A bundle of control wires, 20 mm thick, comes down through the roof of a circuit breaker's case and turns left toward a circuit board and plugs, and whoever handles the cable outside may tug on it. The bundle needs a fixed point for a cable tie at x -180, y 34, z 425 (x from the middle, y back from the front cover, z up from the rails), where it runs along x, so that no pull reaches the terminals; the underside of the steel roof is at z 480, the cover's rear face is at y 1.5, and 1,500 are needed a year.

The wires need something firm to be tied to, 55 below the roof. A flat strip of mild steel S235 does it, 20 x 60 and 3 thick, laser-cut and welded to the roof before the frame is painted. It needs no bend and no screw.

Near its lower end is a slot of 10 x 4. The tie goes through it and round the 10 high bridge below, so it can't slip off the end. The bridge is level with the middle of the bundle, which lies against the strip's rear face.

The strip faces the cover, so a pull along the wires bends it across its 20 width and not across its thickness. Its section modulus is 3 x 20² / 6 = 200 mm³ that way, against 20 x 3² / 6 = 30 mm³ the other way.

The lower corners are rounded to 4, since wires and hands pass there.

The model, in build123d:

```python
"""Loom bracket. Hangs from the roof; the bundle of wires is tied to the bridge under its slot, so that no pull reaches the terminals.

Drawn flat: x runs to the right, y up and z toward the cover. The origin is the middle of the bridge on the rear face, which lies at x -180, y 24, z 425 in the case.
"""

from build123d import *

FRAME_T = 4
CASE_TOP = 484
CEILING_Z = CASE_TOP - FRAME_T
FLOOR_T = 3
CONDUIT_Y = 34
LOOM_FORK = Vector(-180, CONDUIT_Y, 425)
LOOM_BRACKET_W = 20
TIE_BRIDGE = 10
TIE_SLOT = (10, 4)
CUT = Mode.SUBTRACT


def outline(*corners):
    """A polygon; a third number is that corner's radius."""
    corners = [(c.X, c.Y) if isinstance(c, Vector) else c for c in corners]
    with BuildSketch() as sketch:
        Polygon(*[c[:2] for c in corners], align=None)
        for u, v, radius in (c for c in corners if any(c[2:])):
            fillet(sketch.vertices().sort_by_distance((u, v, 0))[0], radius)
    return sketch.sketch


half, low, high = LOOM_BRACKET_W / 2, -TIE_BRIDGE / 2, CEILING_Z - LOOM_FORK.Z
with BuildPart() as bracket:
    with BuildSketch():
        add(outline((-half, low, 4), (half, low, 4), (half, high), (-half, high)))
        with Locations((0, (TIE_BRIDGE + TIE_SLOT[1]) / 2)):
            SlotOverall(*TIE_SLOT, mode=CUT)
    extrude(amount=FLOOR_T)

result = bracket.part
```
